A robot's camera sits in a hood that is pushed into its face plate from the front; this piece holds both from behind. Depths are from the plate's rear face, heights from the lens axis. The hood's back and the camera's back lie level at 3.1 mm; the hood is 17.4 mm wide there, with pilots for 1.7 mm screws, 6 mm long, at ±6.4 mm and 5 mm below the axis. The camera is 8.5 mm square and carries a foam pad, 8 x 8 x 0.5, that wants about 30% squeeze. Screw bosses of the head stand 10.7 mm to each side, the head's roof is 1.7 mm above the axis, and a battery wall stands at 7.0. It only has to resist knocks when the robot tips over. We need 300 a year.

The hood must be drawn tight against the plate, yet the camera may only be pressed softly. So the clamp is a bridge on two legs. The legs stand on the plate, and the bridge spans the hood at a depth of 3.45 mm, 0.35 clear of it. Its screws then pull the hood back onto the plate, while the 0.5 mm pad is squeezed to 0.35, which is the 30% asked for. That holds only while the bridge stays straight.

The bridge is 1.8 mm thick, which leaves 3.85 mm of each screw in the hood and room for the heads before the battery wall. The legs are 1.6 mm wide and end 10.5 mm from the middle, just inside the bosses. The roof limits the height, so the bridge covers the lower two thirds of the pad.

In solid PLA it could be printed on its back with the legs up, without support, but PLA is too soft for this bridge. The screws pull 2.5 mm inside the legs, which stand 17.8 mm apart, and the bridge's section, 9 x 1.8 mm, has a second moment of 4.37 mm⁴. At 3 GPa, 50 N in each screw bows the middle by 50 x 2.5 x (3 x 17.8² - 4 x 2.5²) / (24 x 3000 x 4.37) = 0.37 mm. That is the whole gap, so the pad is crushed and the camera pressed hard, and a screw driven home pulls more than that. So the clamp is milled from aluminium 6061-T6: at 69 GPa, even 100 N in each screw bows it by only 0.03 mm, and the pad keeps 0.32 mm. The cutter enters from the front and runs along the legs, so their inner corners come out sharp and clear the hood. The clamp weighs 1.2 g.

CAD program (build123d, mm):

```python
"""Camera clamp, milled from aluminium 6061-T6: a PLA bridge would bow onto the camera. Stands on the face plate with two legs, so that its screws draw the hood tight; its bridge holds the camera in.

x runs rearward, with the plate's rear face at x = -33.1; z runs up, with the lens axis at y = 0, z = 59.
"""

from build123d import *

SMALL_CLEAR = 2
PLAY = 0.2  # beside the printed hood
FRONT_X = -33.1
HEAD_TOP = 62.5
WALL = 1.8
INSIDE_TOP = HEAD_TOP - WALL
HOOD_HALF = 9.9
HOOD_BOTTOM = 50.4
CORE_INSET, CORE_X = 1.2, -30  # the hood's part in the face plate's notch
CLAMP_T, CLAMP_HALF, CLAMP_SCREW_Y, CLAMP_SCREW_Z = 1.8, 10.5, 6.4, 54
CLAMP_X = CORE_X + 0.35
ON_BASE = (Align.CENTER, Align.CENTER, Align.MIN)
X, Y, Z = Vector(1, 0, 0), Vector(0, 1, 0), Vector(0, 0, 1)
SIDES = (-1, 1)


def both_sides(half):
    """A symmetric outline from the points of its right half."""
    return [*half, *[(-u, v) for u, v in reversed(half)]]


def outline(plane, points):
    """A sketch of one closed polygon."""
    with BuildSketch(plane) as sketch:
        with BuildLine():
            Polyline(*points, close=True)
        make_face()
    return sketch.sketch


def prism(axis, start, end, points, mode=Mode.ADD):
    """Extrudes a polygon along X (points y, z), Y (points x, z) or Z (points x, y)."""
    plane = {X: Plane.YZ.offset(start), Y: Plane.XZ.offset(-start), Z: Plane.XY.offset(start)}[axis]
    return extrude(outline(plane, points), amount=end - start, dir=axis, mode=mode)


def seat(at, way):
    """A place whose z points along way."""
    return Plane(origin=at, z_dir=way).location


def boss(at, way, d, length, mode=Mode.ADD):
    with Locations(seat(at, way)):
        Cylinder(d / 2, length, align=ON_BASE, mode=mode)


def hole(at, way, d, depth):
    boss(at, way, d, depth, Mode.SUBTRACT)


leg = HOOD_HALF - CORE_INSET + PLAY
with BuildPart() as clamp:
    prism(Z, HOOD_BOTTOM + 1, INSIDE_TOP - 0.3, [(x, y) for y, x in both_sides(((CLAMP_HALF, CLAMP_X + CLAMP_T), (CLAMP_HALF, FRONT_X), (leg, FRONT_X), (leg, CLAMP_X)))])
    for side in SIDES:
        hole((CLAMP_X, side * CLAMP_SCREW_Y, CLAMP_SCREW_Z), X, SMALL_CLEAR, CLAMP_T)

result = clamp.part
```
